At one end of a cement mixer the yoke's hollow trunnion turns in a fixed sleeve. This part joins the sleeve to the end plate that carries motor and cover. Distances are from the tilt axis, and outward from the sleeve's end.

- Sleeve: 50.8 mm outside, 43 mm bore; the part is welded to its end.
- Post: 50.8 mm square tube. The sleeve lies on its top, and its outer face is flush with the sleeve's end.
- Trunnion: 42.4 mm, turning through the part without touching it.
- A retaining ring on the trunnion has its inner face 5.3 mm out. It must stop against the part, to keep the yoke from sliding inward.
- End plate: 3 mm sheet with a 60 mm hole round the axis and two M8 bolts, 46 mm to either side at axis height. Their washers, 16 mm across, lie on the sleeve's side. This joint also carries the protective earth from the end plate to the yoke.
- Load: about 400 N of belt pull, upward, and 130 N of weight, both parallel to the end plate. The belt runs 20 mm outside the plate, and the weight is centred about 90 mm outside it. A bracket 260 mm below the axis also holds the plate to the post.
- 3,000 a year, outdoors.

The retaining ring sets the thickness. A 4.76 mm plate leaves it 0.5 mm of play, so the yoke turns freely but can slide inward no further than that.

I laser cut the part from S235 as one flat piece: a middle disc of 62 mm with a rounded lug on each side, joined by tangents. The disc stands 5.6 mm proud of the sleeve all round, which gives the weld a ledge, and it just overlaps the end plate's 60 mm hole. At the bottom the post's edge lies in that corner, so the weld must stop 35° short of the lowest point on each side; a bead there would keep the sleeve off the post. The bore is 43.6 mm, slightly larger than the sleeve's, so the trunnion bears on the sleeve and not on a cut edge.

The lugs have a 14 mm radius about 9 mm holes, leaving 9.5 mm of metal round each bolt. At 46 mm from the axis the washers clear the sleeve by 12.6 mm, room for the weld and a spanner. The loads are small for this section. The weight's tipping moment, 130 N × 90 mm = 11.7 N·m, is shared with the bracket 260 mm lower, so it pulls the two lugs outward with only 45 N, about 4 MPa in bending. The part is powder coated after welding, with the end plate's seat masked, because the earth passes there, and greased against rust.

The model, in CadQuery:

```python
"""Motor flange. The origin is on the tilt axis at the sleeve's end; x is up, y to the side and z outward."""

from math import asin, cos, sin
import cadquery as cq

PLATE = 4.76
M8_CLEAR = 9
SLEEVE_BORE = 43
LUG_Y, LUG_R, LUG_MIDDLE = 46, 14, 31

lean = asin((LUG_MIDDLE - LUG_R) / LUG_Y)
middle, lug = (LUG_MIDDLE * cos(lean), LUG_MIDDLE * sin(lean)), (LUG_R * cos(lean), LUG_Y + LUG_R * sin(lean))

flange = (
    cq.Workplane("XY")
    .moveTo(*middle)
    .lineTo(*lug)
    .threePointArc((0, LUG_Y + LUG_R), (-lug[0], lug[1]))
    .lineTo(-middle[0], middle[1])
    .threePointArc((-LUG_MIDDLE, 0), (-middle[0], -middle[1]))
    .lineTo(-lug[0], -lug[1])
    .threePointArc((0, -LUG_Y - LUG_R), (lug[0], -lug[1]))
    .lineTo(middle[0], -middle[1])
    .threePointArc((LUG_MIDDLE, 0), middle)
    .close()
    .extrude(PLATE)
    .faces(">Z")
    .workplane(origin=(0, 0, PLATE))
    .hole(SLEEVE_BORE + 2 * 0.3)
    .pushPoints([(0, LUG_Y), (0, -LUG_Y)])
    .hole(M8_CLEAR)
)

result = flange
```
